This plate closes the right-hand end of a sheet-metal base and ties its cover to its floor.

Measure from the plate's outer face and the base's front bottom edge; y runs back, z up. The cover is 1.5 mm thick and will be permanently joined to this plate. Its outer line runs (y, z) 0,0 – 0,14 – 100,114 – 450,114 – 450,94, with a 38 mm radius at the upper front corner and 3 mm at the other bends. The plate fits inside it, flush with its end.

The floor is a removable sheet whose top face is at z 1.5. Three M4 screws come up through it, 12 mm in from the outer face, at y 60, 225 and 390, and need threads here. The floor's rear wall stands between y 447 and 448.5 and ends 2 mm short of the outer face. The floor's front rim stands between y 2 and 3.5 and ends 21 mm short of that face.

About half of a 15 kg upper structure passes down through the plate. Indoor use; 500 needed yearly.

Half of 15 kg is about 75 N, which is little for an upright sheet, so 1.5 mm DC01 matches the cover and welds to it evenly. It is laser-cut and bent once.

The outline is the cover's own line moved in by 1.5 mm, so the plate drops inside the cover and its edge can be welded all along.

At the bottom a 20 mm flange turns inward and lies on the floor sheet, which spreads the load and gives the screws a place. A 1.5 mm sheet is too thin for a good M4 thread, so the three holes are 5.4 mm for clinch nuts.

The flange stops 6 mm short of the base's rear face. Without that gap it would run into the floor's upright rear wall when the floor is offered up. Above z 4.5 the upright part of the plate continues to the rear, as that wall ends 0.5 mm inside it.

The part in OpenSCAD (millimetres):

```openscad
// Right side.

$fn = 192;

SHEET = 1.5;
CLINCH_4 = 5.4;  // hole for M4 clinch nuts and standoffs
BASE_H = 114;
LIP_H = 14;
SHOULDER_R = 38;
BASE_D = 450;
SLOPE_RUN = BASE_H - LIP_H;  // a slope of 45 degrees
FLANGE = 20;
FLANGE_HOLE = 12;
FLOOR_SCREWS = [60, 225, 390];  // along y
BEND_R = 2 * SHEET;  // outer radius of a bend
eps = 0.01;

// Block whose lower right corner is the outside of the bend
module block() {
    translate([-2 * FLANGE, SHEET])
        square([2 * FLANGE, 2 * BASE_H]);
}

// Section of the bent sheet; side() cuts off its far sides
module bent() {
    difference() {
        offset(r = BEND_R) offset(delta = -BEND_R) block();
        offset(r = BEND_R - SHEET) offset(delta = -BEND_R) block();
    }
}

// The hood's inside, y to the right and z up
module hood_inside() {
    k = tan(45 / 2);
    hull() {
        translate([SHEET, SHEET])
            square([BASE_D - 2 * SHEET, SHEET]);
        translate([BASE_D - BEND_R, BASE_H - BEND_R])
            circle(BEND_R - SHEET);
        translate([SLOPE_RUN + SHOULDER_R * k, BASE_H - SHOULDER_R])
            circle(SHOULDER_R - SHEET);
        translate([BEND_R, LIP_H - BEND_R * k])
            circle(BEND_R - SHEET);
    }
}

module side() {
    difference() {
        intersection() {
            translate([0, BASE_D, 0])
                rotate([90, 0, 0])
                    linear_extrude(BASE_D)
                        bent();
            translate([-FLANGE, 0, 0])
                rotate([90, 0, 90])
                    linear_extrude(FLANGE + eps)
                        hood_inside();
        }
        // lets the rear wall pass
        translate([-2 * FLANGE, BASE_D - 4 * SHEET, 0])
            cube([4 * FLANGE, 8 * SHEET, 3 * SHEET]);
        for (y = FLOOR_SCREWS)
            translate([-FLANGE_HOLE, y, 0])
                cylinder(d = CLINCH_4, h = 3 * SHEET);
    }
}

side();
```
